Both planetary stages of a screwdriver spindle run in this one internal gear, 1,200 a year. Each stage has an 18-tooth sun and three 18-tooth planets of module 0.4 on a 7.2 mm radius; measured forwards from the thrust bearing that carries the gear's rear end, the planets lie at 0.1 to 4.1 mm and 8.3 to 14.3 mm, with 20 mm carriers between and ahead of them. At 18.5 mm it meets a clutch disc, 3.2 mm thick, with two opposite notches 4.1 mm wide that reach in to a 10.5 mm radius and have inner corners rounded to 1.1 mm; the disc presses on it with up to 158 N and holds it against up to 1.0 N m, then lets it turn 60 degrees in a greased 25 mm bore after every screw. The gear must bear 1.3 N m, its share of the 1.4 N m that the bit's drive is built for.

Sun and planets fix the teeth: 18 + 2 × 18 = 54. One toothed length serves both stages, and it runs straight through, so a broach can cut it in one pass. The tips lie on 21 mm, which clears the carriers by 0.5 mm a side.

The outside is 24.95 mm. Apart from the dogs, it touches the bore only on a 1.5 mm land at each end of the toothed length; between them it is 24.6 mm, so the grease drags less and the slip torque stays true. Behind the tooth roots 1 mm of wall remains.

Two dogs, 4 mm wide and 2 mm long, are milled on the front end and stand in the disc's notches. At 1.3 N m each carries about 55 N. Their four inner edges have a 0.35 mm chamfer: sharp ones would clear the notches' rounded corners by less than 0.001 mm, and would bear there instead of on the flanks. With it the dogs have 0.05 mm of play a side, and bear on the flat of the flanks.

The wider stage loads each mesh with some 32 N over 6 mm, about 30 MPa at the root. So 42CrMo4 is enough without case-hardening, which could pull so thin a ring out of round.

The model, in FreeCAD:

```python
"""Ring gear. z = 0 lies at the front ends of the dogs, and z runs rearwards; the thrust bearing is at z = 20.5."""

import math
import FreeCAD as App
import Part
from FreeCAD import Vector

CHAMFER = 0.3
RUN = 0.05  # clearance of running and bonded fits
END_PLAY = 0.1
RING_Z = 45
CARTRIDGE_D = 28  # nose collar, clutch housing, gear case and motor mount
RING_NUT = 12
WASHER_Z, WASHER_T = RING_Z + RING_NUT, 3
PIN_L = 24
PIN_SINK = 1.2
PIN_Z = WASHER_Z + WASHER_T - PIN_SINK
SEAT_Z = PIN_Z + PIN_L
SEAT_T = 2
SPRING_GUIDE = 14
SHIM = (SPRING_GUIDE + 0.1, 20, 0.5)  # DIN 988 14 x 20
CLUTCH_SPRING_Z = SEAT_Z + SEAT_T + SHIM[2]
CLUTCH_SPRING = dict(wire=2.3, outer=19.5, active_coils=4, free_length=28.5, fitted_length=24.5)
PLATE_T = 4
PLATE_HUB = 6
PLATE_Z, PLATE_L = CLUTCH_SPRING_Z + CLUTCH_SPRING["fitted_length"] - PLATE_HUB, PLATE_HUB + PLATE_T
CLUTCH_BALL = 4
ROLLER_L = 8
BALL_R = 9
ROLLER_Z = PLATE_Z + PLATE_L
CLUTCH_BALL_Z = ROLLER_Z + ROLLER_L + CLUTCH_BALL / 2
LOBES = 6
RAMP = 30
TRACK_DEPTH = 0.15
POCKET_ANGLE = 180 / LOBES
LOBE_R = BALL_R * math.radians(POCKET_ANGLE) / math.sin(math.radians(RAMP))  # of the groove's centre line
LIFT = LOBE_R * (1 - math.cos(math.radians(RAMP)))
CASE_BORE_D = 25
CAM_T = 3.2
CAM_Z = CLUTCH_BALL_Z + CLUTCH_BALL / 2 - LIFT - TRACK_DEPTH
DOG_W = 4
DOG_L = 2
DOG_CHAMFER = 0.35  # it keeps the dogs' inner edges off the rounded corners of the disc's notches
MODULE = 0.4
SUN_TEETH = 18
PLANET_TEETH = 18
PRESSURE_ANGLE = 20
BACKLASH = 0.03
RING_TEETH = SUN_TEETH + 2 * PLANET_TEETH
RING_TIP_D, RING_ROOT_D = MODULE * (RING_TEETH - 1.5), MODULE * (RING_TEETH + 2.5)
FIRST_FACE = 4
OUTPUT_FACE = 6
CARRIER_T = 4
RING_GEAR_Z = CAM_Z + CAM_T - DOG_L
OUTPUT_CARRIER_Z = CAM_Z + CAM_T + END_PLAY
OUTPUT_PLANET_Z = OUTPUT_CARRIER_Z + CARRIER_T + END_PLAY
FIRST_CARRIER_Z = OUTPUT_PLANET_Z + OUTPUT_FACE + END_PLAY
FIRST_PLANET_Z = FIRST_CARRIER_Z + CARRIER_T + END_PLAY
THRUST_Z = FIRST_PLANET_Z + FIRST_FACE + END_PLAY
RING_GEAR_L = THRUST_Z - RING_GEAR_Z
RING_GEAR_OUTSIDE = [(CASE_BORE_D - RUN, RING_GEAR_L, 0.2)]
RING_GEAR_BORE = [(RING_ROOT_D + 0.3, DOG_L, 0.2), (RING_TIP_D, RING_GEAR_L, 0.2)]
RING_LAND = 1.5  # it runs on a land at each end, so that the grease hardly drags
RING_GEAR_WAIST = (CASE_BORE_D - 0.4, DOG_L + RING_LAND, RING_GEAR_L - RING_LAND)


def contour(steps, inside=False):
    """The corners (diameter, z) of a stepped outside or bore, with a chamfer on each edge that stands out."""
    way, points, start = -1 if inside else 1, [], 0
    for k, (d, end, *own) in enumerate(steps):
        rises = [way * (d - steps[j][0]) / 2 if 0 <= j < len(steps) else math.inf for j in (k - 1, k + 1)]
        first, last = (max(0, min(own[0] if own else CHAMFER, rise)) for rise in rises)
        points += [(d - 2 * way * first, start), (d, start + first), (d, end - last), (d - 2 * way * last, end)]
        start = end
    points = [(round(d, 4), round(z, 4)) for d, z in points]
    return [p for k, p in enumerate(points) if k == 0 or p != points[k - 1]]


def half_section(outside, bore, grooves=()):
    """The face of a turned piece, with grooves in its outside."""
    points = [Vector(d / 2, 0, z) for d, z in contour(outside) + contour(bore, True)[::-1]]
    section = Part.Face(Part.makePolygon(points + points[:1]))
    for d, start, end in grooves:
        corners = [Vector(d / 2, 0, start), Vector(d, 0, start), Vector(d, 0, end), Vector(d / 2, 0, end)]
        section = section.cut(Part.Face(Part.makePolygon(corners + corners[:1]))).Faces[0]
    return section


def polar(radius, angle):
    return Vector(radius * math.cos(math.radians(angle)), radius * math.sin(math.radians(angle)), 0)


def flanks(teeth, inner_d, outer_d, thinner):
    """For each involute tooth its two flanks, as three points each. The first tooth lies on +x."""
    base = MODULE * teeth / 2 * math.cos(math.radians(PRESSURE_ANGLE))
    involute = lambda angle: math.tan(angle) - angle
    half = lambda r: math.degrees((math.pi / 2 - thinner / MODULE) / teeth + involute(math.radians(PRESSURE_ANGLE)) - involute(math.acos(base / r)))
    radii = (inner_d / 2, MODULE * teeth / 2, outer_d / 2)
    return [([polar(r, k * 360 / teeth - half(r)) for r in radii], [polar(r, k * 360 / teeth + half(r)) for r in radii[::-1]]) for k in range(teeth)]


def toothed(teeth, inner_d, outer_d, thinner=BACKLASH):
    """The face of the room inside a ring gear."""
    sides = flanks(teeth, inner_d, outer_d, thinner)
    edges = []
    for k, ((up, down), (following, _)) in enumerate(zip(sides, sides[1:] + sides[:1])):
        edges += [
            Part.Arc(*up).toShape(),
            Part.Arc(up[-1], polar(outer_d / 2, k * 360 / teeth), down[0]).toShape(),
            Part.Arc(*down).toShape(),
            Part.Arc(down[-1], polar(inner_d / 2, (k + 0.5) * 360 / teeth), following[0]).toShape(),
        ]
    return Part.Face(Part.Wire(edges))


ring = half_section(RING_GEAR_OUTSIDE, RING_GEAR_BORE, [RING_GEAR_WAIST]).revolve(Vector(0, 0, 0), Vector(0, 0, 1), 360)
ring = ring.cut(toothed(RING_TEETH, RING_TIP_D - 0.1, RING_ROOT_D, -BACKLASH).extrude(Vector(0, 0, RING_GEAR_L)))

dog_x = math.sqrt(RING_GEAR_BORE[0][0] ** 2 - DOG_W ** 2) / 2
for side in (-1, 1):
    y = side * DOG_W / 2
    gap = Part.makeBox(CARTRIDGE_D, CARTRIDGE_D / 2, DOG_L, Vector(-CARTRIDGE_D / 2, y if side > 0 else y - CARTRIDGE_D / 2, 0))
    for x in (-dog_x, dog_x):  # the dogs' inner edges
        corners = [Vector(x, y, 0) + polar(DOG_CHAMFER, angle) for angle in (0, 90, 180, 270)]
        gap = gap.fuse(Part.Face(Part.makePolygon(corners + corners[:1])).extrude(Vector(0, 0, DOG_L)))
    ring = ring.cut(gap.removeSplitter())

result = ring.removeSplitter()
Part.show(result)
```
